A servo motor is bolted behind a greased gear, and one piece must join them and carry the input shaft's bearing. Distances run back from the gear's rear face.

- Gear: Ø87; spigot Ø57.98 x 5 with a 58 x 1.5 O-ring; four M4 threads on Ø72 from 30°, 7 mm used; a Ø3 dowel, 2.5 proud, at 75°.
- Lip seal 24 x 35 x 5, front at 6.5.
- Ball bearing 20 x 37 x 9, front at 12.5, fitted from behind and held both ways.
- Shaft collar from 25 to 36; its screw head swings on 22 mm radius. A straight key must reach the M5 screw, at 30.5 and 13.5 off the axis, from outside. The opening takes a Ø12 rubber plug with a Ø21 head.
- Motor face at 46: pilot Ø50, four M5 on Ø70 at 45°.
- Keep it light and within a 90 mm square.
- 1,200 a year.

Seal, bearing and motor pilot have to share one axis, so a single turned piece of 6061-T6, Ø88 and 46 mm long, carries all their bores.

From the front come the O-ring's rebate, the Ø58 register and the Ø35 seal bore. A thin web at Ø33 separates seal and bearing and serves as the bearing's shoulder. A groove in the Ø37 bore takes a snap ring, which holds the bearing the other way.

The collar runs in a Ø48 room, 2 mm clear of its screw. A Ø12 hole is drilled in line with that screw, 13.5 mm off the axis, so the key goes in straight. Its Ø21.5 spot face lies 37 mm out and sinks the plug's head within the 90 mm square.

Through-screws would have to be 53 mm long; sinking their heads 13 mm lets M4 x 40 do. They sit 15° from the motor's threads, with 2.8 mm of metal between.

The model, in FreeCAD:

```python
"""Motor adapter 20. z = 0 is its front face, on the gear's rear face, and +Z points to the gear.

The stations in SIZES and Gearhead, such as motor_z, count from the housing's mounting face, 25 mm ahead of that.
"""

import math
import FreeCAD as App
import Part
from FreeCAD import Vector

SIZES = dict(  # name=(size 20, size 14)
    # Housing
    square_t=(10, 8),
    neck_l=(4, 3.5),
    register_d=(58, 39),                 # one bore centres nose and circular spline
    register_l=(5, 4),
    cord=(1.5, 1),                       # O-rings round the spigots
    screw_circle=(72, 49),
    # Strain wave gear
    band_l=(11, 9.5),
    dowel_d=(3, 2),
    ring_dowel_l=(16, 14),               # ISO 2338
    # Wave generator
    cam_collar=((37.6, 2.5), (26.6, 2)),  # diameter and thickness
    disc=((32, 3.5), (22, 2.5)),         # diameter and thickness
    # Input hub and what carries it
    hub_seal=((24, 35, 5), (15, 21, 4)),
    bearing=((20, 37, 9), (12, 24, 6)),  # 6904-2RS and 6901-2RS
    collar=((40, 11), (26, 8)),          # diameter and width
    collar_arm=(13.5, 8.5),              # from the axis to the screw
    # Motor adapter; size 14 has it in two pieces
    adapter_d=(88, 60),
    motor_z=(-71, -55.5),
    adapter_screw=((4, 40), (3, 12)),
    adapter_screw_in=(7, 5.5),
    gear_room_d=(46, 32),
    collar_room_d=(48, 29),
    motor_pilot=((50, 4), (30, 3.5)),    # H7 bore and depth, for a 60 mm and a 40 mm frame servo motor
    motor_circle=(70, 46),
    motor_thread=((5, 10), (4, 8)),
    access_d=(12, 8),                    # in line with the collar's screw
    access_seat=(37, 25),                # from the axis to the plug's spot face
    access_head=((21, 2.5), (13, 1.5)),  # diameter and height of the rubber plug's head, on the underside
)
SEAM_Z = -34
CARRIER_SPIGOT = (32, 5.2)               # diameter and length
PLATE_SCREW, PLATE_SCREW_IN = (3, 25), 7
EDGE, LEAD = 0.5, 0.3                    # chamfers of outer edges, and of hidden ends and mouths
GLAND_EDGE = 0.1                         # of a bore under an O-ring; the lead-in is on the spigot
CLEAR = 0.3                              # round the nose's tail, and beyond the end of a spigot
SPOT_FACE = 0.5                          # what it is wider than the access plug's head
CORNERS = 4
PIN_PLAY = 0.2
PIN_ROOM = 0.1                           # beyond the end of a clocking pin
END_PLAY = 0.1                           # of the cross disc
CAM_SUNK, DISC_GAP = 0.5, 0.9            # the flexible bearing inside the cup's mouth; the input seal behind the cross disc
WEB, CLIP_ROOM = 1, 3.5                  # between input seal and bearing; between bearing and collar
COLLAR_GAP = 0.8                         # between the collar and the wall before it
ADAPTER_SCREWS = 4
ADAPTER_SCREW_ANGLE = 30
PLATE_SCREW_ANGLE = 60
RING_DOWEL_ANGLE = 75
CORNER_ANGLE = 45
INPUT_ANGLE = 18                         # of the cam's long axis, at which the collar's screw faces the access hole
ACCESS_ANGLE = INPUT_ANGLE + 270
DRILL_POINT = 140
THREADS = {3: (0.5, 2.5, 3.4, 6), 4: (0.7, 3.3, 4.5, 8), 5: (0.8, 4.2, 5.5, 9)}
PITCH, TAP_DRILL, CLEARANCE, COUNTERBORE = ({m: row[k] for m, row in THREADS.items()} for k in range(4))
BORE_CLIPS = {24: (24.8, 1.2), 37: (38, 1.5)}
CLIP_PLAY = 0.1
ORIGIN, X, Z = Vector(0, 0, 0), Vector(1, 0, 0), Vector(0, 0, 1)


class Gearhead:
    """One column of SIZES, and the stations that follow from it."""

    def __init__(self, column):
        size = {name: pair[column] for name, pair in SIZES.items()}
        self.square_t = size["square_t"]
        self.neck_l = size["neck_l"]
        self.register_d = size["register_d"]
        self.register_l = size["register_l"]
        self.cord = size["cord"]
        self.screw_circle = size["screw_circle"]
        self.band_l = size["band_l"]
        self.dowel_d = size["dowel_d"]
        self.ring_dowel_l = size["ring_dowel_l"]
        self.cam_collar = size["cam_collar"]
        self.disc = size["disc"]
        self.hub_seal = size["hub_seal"]
        self.bearing = size["bearing"]
        self.collar = size["collar"]
        self.collar_arm = size["collar_arm"]
        self.adapter_d = size["adapter_d"]
        self.motor_z = size["motor_z"]
        self.adapter_screw = size["adapter_screw"]
        self.adapter_screw_in = size["adapter_screw_in"]
        self.gear_room_d = size["gear_room_d"]
        self.collar_room_d = size["collar_room_d"]
        self.motor_pilot = size["motor_pilot"]
        self.motor_circle = size["motor_circle"]
        self.motor_thread = size["motor_thread"]
        self.access_d = size["access_d"]
        self.access_seat = size["access_seat"]
        self.access_head = size["access_head"]
        self.band_z = -self.square_t - self.neck_l
        self.adapter_z = self.band_z - self.band_l
        self.cam_z = self.adapter_z + CAM_SUNK                 # the cam's shoulder
        self.disc_z = self.cam_z - self.cam_collar[1] - END_PLAY - self.disc[1]
        self.hub_seal_z = round(self.disc_z - DISC_GAP, 1)
        self.bearing_z = self.hub_seal_z - self.hub_seal[2] - WEB  # the bearing's front face
        self.clip_z = self.bearing_z - self.bearing[2]
        self.collar_z = self.clip_z - CLIP_ROOM                # the collar's front face
        self.access_z = self.collar_z - self.collar[1] / 2
        self.rebate = (self.register_d + 3 * self.cord, 0.8 * self.cord)  # an O-ring's room: diameter and depth


LARGE = Gearhead(0)


def chamfered(corners):
    """(radius, z) points of a closed half section from its corners (diameter, z) or (diameter, z, chamfer)."""
    plain, points = [(c[0] / 2, c[1]) for c in corners], []
    for k, (corner, here) in enumerate(zip(corners, plain)):
        if len(corner) == 2:
            points.append(here)
            continue
        for other in (plain[k - 1], plain[(k + 1) % len(plain)]):
            share = corner[2] / math.dist(here, other)
            points.append((here[0] + (other[0] - here[0]) * share, here[1] + (other[1] - here[1]) * share))
    return points


def half_section(corners):
    points = [Vector(r, 0, z) for r, z in chamfered(corners)]
    return Part.Face(Part.makePolygon(points + points[:1]))


def circle_angles(count, start):
    return [start + 360 * k / count for k in range(count)]


def on_circle(diameter, count, start, z=0, rear=False):
    place = App.Placement(Vector(diameter / 2, 0, z), App.Rotation(X, 180 if rear else 0))
    return [App.Placement(ORIGIN, App.Rotation(Z, a)) * place for a in circle_angles(count, start)]


def point_length(d):
    return d / 2 / math.tan(math.radians(DRILL_POINT / 2))


def drilled(d, depth):
    """The room of a blind hole below z = 0."""
    return half_section([(0, -depth - point_length(d)), (d, -depth), (d, 0), (0, 0)]).revolve(ORIGIN, Z, 360)


def tap_depths(m, screw_in):
    """How deep the tap and the drill go for a screw that enters so far."""
    tap = round(screw_in + 1.5 * PITCH[m] + 0.1, 1)
    return tap, round(tap + 2 * PITCH[m], 1)


def tapped(m, screw_in):
    """The room of a blind tapped hole below z = 0."""
    (tap, drill), core = tap_depths(m, screw_in), TAP_DRILL[m]
    section = half_section([(0, -drill - point_length(core)), (core, -drill), (core, -tap), (m, -tap), (m, 0), (0, 0)])
    return section.revolve(ORIGIN, Z, 360)


def head_sunk(thickness, screw, screw_in):
    """Depth of the counterbore that lets a screw enter the next piece so far."""
    return thickness + screw_in - screw[1]


def counterbored(m, depth, sunk):
    """The room of a screw and its head below z = 0."""
    shank = Part.makeCylinder(CLEARANCE[m] / 2, depth, Vector(0, 0, -depth))
    return shank.fuse(Part.makeCylinder(COUNTERBORE[m] / 2, sunk, Vector(0, 0, -sunk)))


def dowel_socket(g):
    """Depth of the holes on both sides of the circular spline that its dowel reaches into."""
    return (g.ring_dowel_l - g.band_l) / 2 + PIN_ROOM


def bearing_bore(g):
    """From the input bearing's circlip to the face on the circular spline, which is z = 0."""
    (_, seal_d, seal_w), (_, outer, _), (rebate_d, rebate_l) = g.hub_seal, g.bearing, g.rebate
    groove_d, clip_t = BORE_CLIPS[outer]
    seal, bearing, clip = (z - g.adapter_z for z in (g.hub_seal_z, g.bearing_z, g.clip_z))
    register, groove = -g.register_l - CLEAR, clip - clip_t - CLIP_PLAY
    return [(rebate_d, 0), (rebate_d, -rebate_l), (g.register_d, -rebate_l, GLAND_EDGE), (g.register_d, register), (g.gear_room_d, register),
            (g.gear_room_d, seal), (seal_d, seal, EDGE), (seal_d, seal - seal_w), (seal_d - 2, seal - seal_w), (seal_d - 2, bearing),
            (outer, bearing), (outer, clip), (groove_d, clip), (groove_d, groove), (outer, groove)]


def motor_bore(g, rear):
    pilot_d, pilot_l = g.motor_pilot
    return [(g.collar_room_d, rear + pilot_l), (pilot_d, rear + pilot_l), (pilot_d, rear, LEAD)]


def motor_adapter_section(g):
    """z = 0 is the front face: on the circular spline in size 20, on the bearing carrier in size 14."""
    if g is LARGE:
        rear, room = g.motor_z - g.adapter_z, g.collar_z - g.adapter_z + COLLAR_GAP
        bore = [*bearing_bore(g), (g.bearing[1], room, LEAD), (g.collar_room_d, room)]
    else:
        rear, (spigot_d, spigot_l) = g.motor_z - SEAM_Z, CARRIER_SPIGOT
        bore = [(spigot_d, 0, LEAD), (spigot_d, -spigot_l - CLEAR), (g.collar_room_d, -spigot_l - CLEAR)]
    return [(g.adapter_d, rear, EDGE), (g.adapter_d, 0, EDGE), *bore, *motor_bore(g, rear)]


def adapter_front(g):
    return g.adapter_z if g is LARGE else SEAM_Z


def adapter_screws(g):
    """Screw, how far it enters, and first angle, for the screws that hold the motor adapter."""
    return (g.adapter_screw, g.adapter_screw_in, ADAPTER_SCREW_ANGLE) if g is LARGE else (PLATE_SCREW, PLATE_SCREW_IN, PLATE_SCREW_ANGLE)


def access_depth(g):
    """From the spot face until the hole has broken into the collar's room all round."""
    return round(g.access_seat - math.sqrt(g.collar_room_d ** 2 - (g.access_d + 2 * g.collar_arm) ** 2) / 2 + CLEAR, 1)


def access_room(g, z):
    """The access hole and the spot face under its plug's head, along the collar's screw."""
    depth = access_depth(g)
    hole = Part.makeCylinder(g.access_d / 2, depth, Vector(g.access_seat - depth, -g.collar_arm, z), X)
    spot = Part.makeCylinder((g.access_head[0] + SPOT_FACE) / 2, g.adapter_d / 2 - g.access_seat,
                             Vector(g.access_seat, -g.collar_arm, z), X)
    return hole.fuse(spot).rotated(ORIGIN, Z, ACCESS_ANGLE)


g = LARGE

length, (screw, screw_in, angle) = adapter_front(g) - g.motor_z, adapter_screws(g)
adapter = half_section(motor_adapter_section(g)).revolve(ORIGIN, Z, 360)

screw_room = counterbored(screw[0], length, head_sunk(length, screw, screw_in))
rooms = [screw_room.transformed(place.toMatrix())
         for place in on_circle(g.screw_circle, ADAPTER_SCREWS, angle, -length, rear=True)]
rooms += [tapped(*g.motor_thread).transformed(place.toMatrix())
          for place in on_circle(g.motor_circle, CORNERS, CORNER_ANGLE, -length, rear=True)]
rooms.append(access_room(g, g.access_z - adapter_front(g)))
if g is LARGE:
    rooms += [drilled(g.dowel_d + PIN_PLAY, dowel_socket(g)).transformed(place.toMatrix())
              for place in on_circle(g.screw_circle, 1, RING_DOWEL_ANGLE)]

for room in rooms:
    adapter = adapter.cut(room)

result = adapter.removeSplitter()
Part.show(result)
```
